Where a 10 mm axle leaves the oil-filled head of a prosthetic knee, on each side, something must carry its bearing bush (12 mm outside, 10 mm long) and keep in oil at up to 130 bar. Measured outward from the head's middle, the axle's pinion ends at 7.7 mm, the head's flank is at 19 mm and a thrust washer lies at 22 mm; the head offers a 16.5 mm bore, an M18 x 1 thread and, in the first 1.7 mm below the flank, a plain 18.2 mm seal bore. The bush takes 1.75 kN in walking and, if one side carries all, 7.2 kN in proof, the part must come out for new seals, and 1,200 are used a year.

I screw the bearing in as a threaded gland, so the axle and both seals can be reached from the flank. It is turned from 7075-T6, first pilot and thread, then the inside from the flange. A 16.47 mm pilot centres it in the head.

It is 14 mm long, which leaves 0.2 mm to the pinion and 0.1 mm to the washer. The bush is pressed in from outside. Inboard of it a 12.4 mm groove holds a 1.5 mm O-ring on the axle, squeezed by about a fifth. A 16.6 mm neck under the flange holds the outer O-ring in the plain bore, clear of the thread.

Oil pushes outward on 182 mm² with 2.4 kN. The 3.7 mm of full thread has about 100 mm² in shear, so 24 N/mm². Two 2.5 mm holes in the 23 mm flange take a face spanner; they are 1.3 mm deep.

CAD program (CadQuery, mm):

```python
"""Gland. Carries a bush and the seal of the axle, and is screwed into the head with a face spanner; its inner end lies on z = 0."""

import math
import cadquery as cq

AXLE = 10
BUSH, BUSH_L = 12, 10                     # dry composite bush: outside, length
LEAD = 0.4
HEAD_HALF = 19
A_BOSS_R = 11.5
SEAL_GROOVE_W = {1: 1.4, 1.5: 2}          # by cord
RING_THREAD = 18
RING_NECK = 16.6
RING_SEAL_L = 1.7
GLAND_PILOT = 16.5
GLAND_IN = 7.9
GLAND_OUT = 22
GLAND_THREAD_L = 6.2
GLAND_PLAY = 0.1                          # to the thrust washer, on each side
SPANNER_HOLE, SPANNER_DEPTH, SPANNER_PITCH = 2.5, 1.3, 17.5
SIDES = (1, -1)


def turned(*points):
    """Solid of revolution about z through (diameter, z)."""
    return cq.Workplane("XZ").polyline([(d / 2, z) for d, z in points]).close().revolve(360, (0, 0), (0, 1))


GLAND_L, GLAND_FLANGE = GLAND_OUT - GLAND_PLAY - GLAND_IN, HEAD_HALF - GLAND_IN
GLAND_SEAT, GLAND_BORE = GLAND_L - BUSH_L - 0.15, AXLE + 0.1
GLAND_SEAL_AT, GLAND_SEAL_GROOVE = 1.9, 12.4      # from its inner end

pilot, d, start, neck = GLAND_PILOT - 0.03, RING_THREAD, GLAND_FLANGE - GLAND_THREAD_L, GLAND_FLANGE - RING_SEAL_L
gland = turned((GLAND_BORE, 0), (pilot - 2 * LEAD, 0), (pilot, LEAD), (pilot, start), (d, start + (d - pilot) / 2), (d, neck), (RING_NECK, neck), (RING_NECK, GLAND_FLANGE),
               (2 * A_BOSS_R, GLAND_FLANGE), (2 * A_BOSS_R, GLAND_L - LEAD), (2 * (A_BOSS_R - LEAD), GLAND_L),
               (BUSH + 2 * LEAD, GLAND_L), (BUSH, GLAND_L - LEAD), (BUSH, GLAND_SEAT), (GLAND_BORE, GLAND_SEAT))

seal_groove = (
    cq.Workplane("XY", origin=(0, 0, GLAND_SEAL_AT - SEAL_GROOVE_W[1.5] / 2))
    .circle(GLAND_SEAL_GROOVE / 2)
    .extrude(SEAL_GROOVE_W[1.5])
)
gland = gland.cut(seal_groove)

# spanner holes, with the point of a 118 degree drill
point = SPANNER_HOLE / 2 / math.tan(math.radians(118 / 2))
spanner_hole = turned((0, 0), (SPANNER_HOLE, 0), (SPANNER_HOLE, -SPANNER_DEPTH), (0, -SPANNER_DEPTH - point))
for side in SIDES:
    gland = gland.cut(spanner_hole.translate((side * SPANNER_PITCH / 2, 0, GLAND_L)))

result = gland
```
